Someone pulling a 670 kg cart by its handle must not bend the thin front panel. This part takes the pull into the deck.

- Datum: the middle of the handle, on the panel's rear face.
- The steel deck's underside lies 25 mm above. A frame tube's top lies 25 mm below and must stay free.
- In front are the panel and a control strip, 2 mm each. M5 x 12 screws come through both, 74 mm to each side.
- The handle's own screws sit 56 mm to each side. Their heads are 9.5 mm across and reach 0.75 mm behind the panel.
- Pull: 300 N outward.
- Nobody can hold a nut behind it once the panel is on.
- Two per cart, 600 a year.

The deck is the stiff part within reach, so the block hangs from it by a weld along its upper edge. It is S235, like the deck, laser cut from 10 mm plate.

Plate of that thickness takes the threads itself. Two M5 holes are tapped right through at 74 mm to each side, and the screws enter by 8 mm, so no nuts are needed. Two 12 mm holes at 56 mm give the handle's screw heads room, and the panel lies flat on the block.

The outline is 172 x 46 mm. It reaches the deck at the top and stops 4 mm above the frame tube. A pull of 300 N acts 25 mm below the weld: 7.5 N m on a section 166 mm long and 10 mm thick is about 3 MPa. The thickness is there for the thread and not for strength.

The part in build123d (millimetres):

```python
"""Handle block. y points up and z out of the cart; the back lies on z = 0, and the brief's datum at (0, 0, 10)."""

from collections import namedtuple
from build123d import *

Thread = namedtuple("Thread", "pitch core clear head key sink")
METRIC = {
    3: Thread(0.5, 2.5, 3.4, 5.5, 2.5, 6.5),
    4: Thread(0.7, 3.3, 4.5, 7, 3, 7.5),
    5: Thread(0.8, 4.2, 5.5, 8.5, 4, 9.5),
    6: Thread(1, 5, 6.6, 10, 5, 11),
    8: Thread(1.25, 6.8, 9, 13, 6, 14),
    12: Thread(1.75, 10.2, 13.5, 18, 10, 20),
    16: Thread(2, 14, 17.5, 24, 14, 26),
}
DECK_TOP = 845
DECK_T = 20
FRAME_TOP = DECK_TOP - DECK_T
STRIP_Z = 800
HANDLE_HOLES = 112
HANDLE_BLOCK, BLOCK_SCREWS = (172, 46, 10), 148  # welded under the deck; it takes a handle's pull
Holes = namedtuple("Holes", "kind d spots z depth blind", defaults=(False,))


def drilled_depth(holes):
    """How far the drill's full diameter goes in a blind hole: past the thread, or past the reamed part."""
    return holes.depth + {"tap": 3 * METRIC[holes.d].pitch if holes.d in METRIC else 0, "ream": 1}.get(holes.kind, 0)


def drill(patterns, plane=Plane.XY):
    """Cuts hole patterns into the part that is being built."""
    for holes in patterns:
        r = holes.d / 2
        outline = [(0, 0), (r, 0), (r, -holes.depth), (0, -holes.depth)]
        if holes.blind and holes.kind != "sink":
            core = METRIC[holes.d].core / 2 if holes.kind == "tap" else r
            deep = drilled_depth(holes)
            outline[3:] = [*([(core, -holes.depth), (core, -deep)] if core < r else []), (0, -deep - 0.6 * core)]
        tool = Solid.revolve(Face(Wire.make_polygon([(x, 0, z) for x, z in outline])), 360, Axis.Z)
        add([plane * Pos(x, y, holes.z) * tool for x, y in holes.spots], mode=Mode.SUBTRACT)


BLOCK_TAPS = [Holes("tap", 5, [(side * BLOCK_SCREWS / 2, 0) for side in (1, -1)], HANDLE_BLOCK[2], HANDLE_BLOCK[2])]

with BuildPart() as block:
    with BuildSketch():
        with Locations((0, FRAME_TOP - STRIP_Z - HANDLE_BLOCK[1] / 2)):
            RectangleRounded(*HANDLE_BLOCK[:2], 3)
        with GridLocations(HANDLE_HOLES, 0, 2, 1):  # room for the heads of the handle's screws
            Circle(6, mode=Mode.SUBTRACT)
    extrude(amount=HANDLE_BLOCK[2])
    drill(BLOCK_TAPS)

result = block.part
```
